Inside a ball guide's end cap, 4 mm balls make a half turn at a centre radius of 4.25 in a passage 4.5 wide. The cap forms the outer wall; we need the inner one.

Take the slide's end face as z 0 and the turn's axis as y. The slide has two 2 mm holes, 3.5 deep, at y ±5.3. The cap has 2 mm holes in line with them, open up to z 5, and a half-round seat of radius 2.1 and length 14.3 centred on the axis. The part must also hold the cap on the slide by itself until the cap's screws go in. Balls roll over it in grease, and nothing else loads it. 2,000 a year.

The inner wall's radius follows from the turn: 4.25 less half the passage, 2 mm. That makes a half cylinder lying flat on the slide. I mould it in acetal, parted at the flat, so the round side comes from one half of the mould without a seam where the balls roll.

It is 13 mm long in a seat of 14.3, because the gate is at one end and leaves a stub.

Two pins run through it at ±5.3 mm, outside the balls' path. They are 2.1 mm thick for 2 mm holes, so the 0.1 mm of press holds the cap on during assembly. They go 2.5 mm into the slide, which leaves 1 mm below them, and rise 4.5 mm into the cap. Bevels of 0.3 mm start them in their holes.

The model, in CadQuery:

```python
"""Return guide. The inner wall of the turn; it also holds the cap on the slide until the screws are in."""

import cadquery as cq

SIDES = (-1, 1)
TURN_R, RETURN_D = 4.25, 4.5
PIN_Z, PIN_HOLE, PIN_PRESS, PIN_L, PEG_L = 5.3, 2, 0.1, 2.5, 4.5  # the return guide's pins are pressed into the slide, and its pegs into the cap
GUIDE_R = TURN_R - RETURN_D / 2
GUIDE_L = 13

d, edge = PIN_HOLE + PIN_PRESS, 0.3
pins = (
    cq.Workplane("XY")
    .workplane(offset=-PIN_L)
    .pushPoints([(0, s * PIN_Z) for s in SIDES])
    .circle(d / 2)
    .extrude(PIN_L + PEG_L)
    .faces("<Z or >Z")
    .edges()
    .chamfer(edge)
)
guide = (
    cq.Workplane("XZ")
    .moveTo(-GUIDE_R, 0)
    .threePointArc((0, GUIDE_R), (GUIDE_R, 0))
    .close()
    .extrude(GUIDE_L / 2, both=True)
    .union(pins)
)

result = guide
```
